Enamelled copper wire in a motor's stator slot must be kept off the steel, at up to 283 V and with the winding at 130 °C. Taking radii from the motor's axis, the slot is 4.9 mm wide at 54.5 mm and widens evenly to 8.2 mm at its floor at 73 mm, where the corners have a 3.7 mm radius. The stack is 68 mm long, and the coils begin to turn 3 mm beyond each end. The slot takes 28 wires, 1.53 mm over their enamel, drawn in from the mouth; a separate closing strip slides in with them, inside the liner's two edges. With 36 slots a motor, that makes 216,000 a year.

Every tenth of a millimetre of liner takes about 4 mm² from the copper, so I want the thinnest sheet that survives wire being dragged over it. That is class F insulating strip on polyester film, 0.25 mm thick and good for 155 °C.

It is cut to length and bent warm into a U that follows the slot with 0.03 mm of play. The bend has the slot's own round floor, so there is no sharp fold to crack and no empty corner behind it. Both sides end at 54.5 mm, where the slot is about to narrow, and leave the mouth open for the wire.

The length is 73 mm. That puts 2.5 mm of cuff past each end of the steel, where wire would otherwise rub on the sheet's edge, and stops short of the coils' bend.

CAD program (OpenSCAD, mm):

```openscad
// Slot liner.

$fn = 96;

STACK_L = 68;
SLOTS = 36;
TOOTH_W = 4.6;
SLOT_TOP_R = 54.5;
SLOT_FLOOR_R = 73;
SLOT_CORNER_R = 3.7;
LINER_T = 0.25;
LINER_CUFF = 2.5;
SLOT_PLAY = 0.03;

LINER_L = STACK_L + 2 * LINER_CUFF;
LINED = SLOT_PLAY + LINER_T;
FLANK_A = 180 / SLOTS;

function rise(length, angle) = length * tan(angle);

// Half a slot's width at r; the teeth have parallel flanks.
function slot_half(r, inset = 0) = rise(r, FLANK_A) - TOOTH_W / 2 - inset;

function reversed(points) = [for (i = [len(points) - 1 : -1 : 0]) points[i]];

function mirrored(points) =
    concat(points, [for (p = reversed(points)) [p[0], -p[1]]]);

// Points from the flank round to the floor, on an arc tangent to both.
function floor_corner(floor_r, inset, radius) =
    let (
        x = floor_r - radius,
        y = slot_half(x, inset) - radius / cos(FLANK_A),
        sweep = 90 + FLANK_A,
        steps = ceil($fn * sweep / 360)
    )
    [for (i = [0 : steps])
        let (a = sweep * (1 - i / steps))
        [x + radius * cos(a), y + radius * sin(a)]];

// Along one flank, from the slot's shoulder to its floor.
function liner_side(inset) = concat(
    [[SLOT_TOP_R, slot_half(SLOT_TOP_R, inset)]],
    floor_corner(SLOT_FLOOR_R - inset, inset, SLOT_CORNER_R - inset)
);

linear_extrude(height = LINER_L)
    polygon(concat(
        mirrored(liner_side(SLOT_PLAY)),
        reversed(mirrored(liner_side(LINED)))
    ));
```
